- Carries one gripping finger and slides 6 mm radially. Heights h run from the guide's floor, radii from the gripper's axis, both with the jaw closed.
- Guide: T-slot in hard-anodised aluminium, 19 wide and 9 high, its inner end a half round of R9.5 centred at radius 13, its mouth 10 wide, with the lips chamfered 0.7 at the neck's root. It supports from radius 16.3 to about 34 and ends at h 14.
- Drive: a cam with a T-slot inclined 40° to the axis, sloping down and outward. Its floor passes radius 8.7 at h 0. It is 10 wide and 3.2 deep, behind lips 2.8 thick with a 5 mm gap. The cam fills h −4 to 5 and rises 7.15 to open the jaw.
- Finger: seat 10 h9 wide at h 17, two M5 screws 14 apart about radius 23, cross key 4 wide and 2 deep, pin hole 2 in diameter and 4 deep in the middle of the key's slot.
- Around it: a cover at h 12.5 to 14, notched 10.6 wide from radius 9.5 outward for the neck; two more such jaws, 120° apart.
- Assembly: the jaw slides in from outside, then the cam comes down over its hook from the front.
- Loads: 245 N radially, 30 above the seat; the cam's lips pull with 480 N.
- Grease, coolant mist, some chips.
- 6,000 a year.

The jaw slides on anodised aluminium and is pulled by a steel cam, so it needs a hard skin over a tough core: 16MnCr5, milled soft, case hardened, then ground on the open faces that guide or locate.

The neck, 10 wide, guides sideways. The foot is 18 wide, clear of the slot's sides, and takes the finger's moment between floor and lips. I allow 0.03 mm of play on both. The neck is 24 long, from radius 11 to 35. Open, the hook's sole bears too, so about 18 mm always carries.

The inner end becomes a T-shaped hook on the 40° ramp, 9.5 wide and 3.05 thick, which leaves 0.15 mm of play in the cam. Its web is 4 wide. Taking only the 5.9 mm of ramp engaged when closed, 480 / (4 × 5.9) = 20 MPa. The grooves beside the web have roots of R0.5. The hook ends in a narrow nose, and neck and foot have lead-ins, so each finds its slot in assembly.

The model, in CadQuery:

```python
"""Jaw. Its x is the radius, and the guide's floor, h 0, is at z = 38. The hook is a T on the ramp, cut out by a groove in each side."""

import math
import cadquery as cq

RUN = 0.03  # running play of the jaw in the slot that it is matched to
LEAD = 0.5  # lead-in chamfers
BREAK = 0.3  # broken edges
BODY_L = 52
RAMP = 40  # degrees from the axis
SLOPE = math.tan(math.radians(RAMP))
JAW_IN, JAW_OUT = 11, 35
JAW_Z, JAW_TOP = 38, 55
NECK_W = 10  # 10 h9 for the finger
FOOT_W, FOOT_T = 18, 9
JAW_BREAK = 0.5
FOOT_LEAD = 0.8  # lead-in of the foot's top
NECK_ROOT = 0.6
JAW_MID = (JAW_IN + JAW_OUT) / 2
FINGER_PITCH, FINGER_THREAD, FINGER_SINK = 14, 5, 0.1
FINGER_THREAD_L, FINGER_DRILL, FINGER_DRILL_L = 10, 4.2, 11.5
KEY_W, KEY_H = 4, 2  # 4 H9 cross slot for the finger
PIN_HOLE_D, PIN_HOLE_L = 2, 4  # depth
CAM_TOP = 43
HOOK_T, LIP_T = 3.2, 3  # square to the ramp
HOOK_PLAY = 0.15  # hooks and slots are milled to size, and this play outlasts their hardening
HOOK_W, WEB_W = 9.5, 4
HOOK_ROOT, HOOK_BREAK = 0.5, 0.4
HOOK_TIP, HOOK_TOP = 3.5, 48  # the hook ends in a narrow nose that finds its slot
ACROSS = 1 / math.cos(math.radians(RAMP))
PUSH_RAMP = 4.5
PULL_RAMP = PUSH_RAMP + HOOK_T * ACROSS
HOOK_RAMP = PULL_RAMP - HOOK_PLAY * ACROSS
BACK_RAMP = PULL_RAMP + LIP_T * ACROSS


def ramp(radius, z):
    """The point (radius, z) on the ramp that has this radius at the cam's top."""
    return radius + (CAM_TOP - z) * SLOPE, z


def ramp_height(radius, x):
    """The z at which that ramp reaches the radius x."""
    return CAM_TOP - (x - radius) / SLOPE


def drilled(d, depth, thread=0, thread_l=0, sink=0):
    """What a 118 degree drill takes out below z = 0, with its thread or its countersink."""
    point = d / 2 / math.tan(math.radians(59))
    mouth = max(thread, d) / 2
    top = [(mouth + sink, 0), (mouth, -sink)] if sink else [(mouth, 0)]
    step = [(mouth, -thread_l), (d / 2, -thread_l)] if thread else []
    return (
        cq.Workplane("XZ")
        .polyline([(0, -depth - point), (d / 2, -depth), *reversed(top + step), (0, 0)])
        .close()
        .revolve(360, (0, 0, 0), (0, 1, 0))
    )


def hook_outline():
    """The hook's head from the side: nose, pushing ramp, sole, broken toe and pulling ramp."""
    toe_x, toe_z = ramp(HOOK_RAMP, JAW_Z + LEAD)
    return [
        (HOOK_TIP, HOOK_TOP), (HOOK_TIP, ramp_height(PUSH_RAMP, HOOK_TIP)), ramp(PUSH_RAMP, JAW_Z),
        (toe_x - LEAD, JAW_Z), (toe_x, toe_z), ramp(HOOK_RAMP, HOOK_TOP)]


def hook_groove():
    """Room for one of the cam's lips, on the -y side of the hook's web."""
    past = 2
    toe_x, toe_z = hook_outline()[-2]
    return (
        cq.Workplane("XZ")
        .workplane(offset=WEB_W / 2)
        .polyline([
            ramp(HOOK_RAMP, HOOK_TOP + past), (toe_x, toe_z), (toe_x - past, toe_z - past), ramp(BACK_RAMP, toe_z - past),
            (JAW_IN, ramp_height(BACK_RAMP, JAW_IN)), (JAW_IN, HOOK_TOP + past)])
        .close()
        .extrude(FOOT_W)
        .faces(">Y")
        .edges()
        .fillet(HOOK_ROOT)
    )


neck, foot_top = NECK_W - RUN, JAW_Z + FOOT_T - RUN
floor = cq.Workplane("XY", origin=(JAW_IN, 0, JAW_Z))
jaw = (
    floor.box(JAW_OUT - JAW_IN, FOOT_W, foot_top - JAW_Z, centered=(False, True, False))
    .union(floor.box(JAW_OUT - JAW_IN, neck, JAW_TOP - JAW_Z, centered=(False, True, False)))
    .edges("|X")
    .filter(lambda e: abs(e.Center().y) > neck / 2 + BREAK or e.Center().z > BODY_L)
    .chamfer(JAW_BREAK)
    .edges("|X")
    .filter(lambda e: abs(e.Center().y) < NECK_W / 2 and e.Center().z < BODY_L)
    .fillet(NECK_ROOT)
    .faces(">X")
    .edges()
    .chamfer(BREAK)
)

# room for the cam's lips, and the broken edges of the ends
lip_room = (
    cq.Workplane("XZ")
    .polyline([(JAW_IN, JAW_Z), ramp(BACK_RAMP, JAW_Z), (JAW_IN, ramp_height(BACK_RAMP, JAW_IN))])
    .close()
    .extrude(FOOT_W, both=True)
)
end_breaks = (
    cq.Workplane("XZ")
    .pushPoints([(JAW_IN, JAW_TOP), (JAW_OUT, JAW_TOP)])
    .polygon(4, 2 * JAW_BREAK)
    .extrude(FOOT_W, both=True)
)
jaw = jaw.cut(lip_room).cut(end_breaks)

# cross slot
key_slot = cq.Workplane("XZ", origin=(JAW_MID, 0, JAW_TOP)).rect(KEY_W, 2 * KEY_H).extrude(FOOT_W, both=True)
key_breaks = (
    cq.Workplane("XZ", origin=(JAW_MID, 0, JAW_TOP))
    .pushPoints([(-KEY_W / 2, 0), (KEY_W / 2, 0)])
    .polygon(4, 2 * BREAK)
    .extrude(FOOT_W, both=True)
)
jaw = jaw.cut(key_slot).cut(key_breaks)

# hook
hook = (
    cq.Workplane("XZ")
    .polyline([
        *hook_outline()[:3], ramp(BACK_RAMP, JAW_Z), (JAW_IN, ramp_height(BACK_RAMP, JAW_IN)), (JAW_IN, HOOK_TOP)])
    .close()
    .extrude(HOOK_W / 2, both=True)
)
groove = hook_groove()
jaw = (
    jaw.union(hook)
    .cut(groove)
    .cut(groove.mirror("XZ"))
    .faces("|Y")
    .filter(lambda f: math.isclose(abs(f.Center().y), HOOK_W / 2, abs_tol=1e-5))
    .edges()
    .chamfer(HOOK_BREAK)
)

for side in (-1, 1):  # neck and foot find the T-slot by these lead-ins
    neck_lead = (
        cq.Workplane("XY", origin=(JAW_IN, side * (neck / 2 + NECK_ROOT), foot_top))
        .polygon(4, 2 * (BREAK + NECK_ROOT))
        .extrude(JAW_TOP)
    )
    foot_lead = (
        cq.Workplane("XZ", origin=(JAW_IN, -side * neck / 2, foot_top + NECK_ROOT))
        .polygon(4, 2 * (FOOT_LEAD + NECK_ROOT))
        .extrude(side * FOOT_W)
    )
    jaw = jaw.cut(neck_lead).cut(foot_lead)

finger_hole = drilled(FINGER_DRILL, FINGER_DRILL_L, FINGER_THREAD, FINGER_THREAD_L, FINGER_SINK)
for x in (JAW_MID - FINGER_PITCH / 2, JAW_MID + FINGER_PITCH / 2):
    jaw = jaw.cut(finger_hole.translate((x, 0, JAW_TOP)))
jaw = jaw.cut(drilled(PIN_HOLE_D, PIN_HOLE_L).translate((JAW_MID, 0, JAW_TOP - KEY_H)))

result = jaw
```
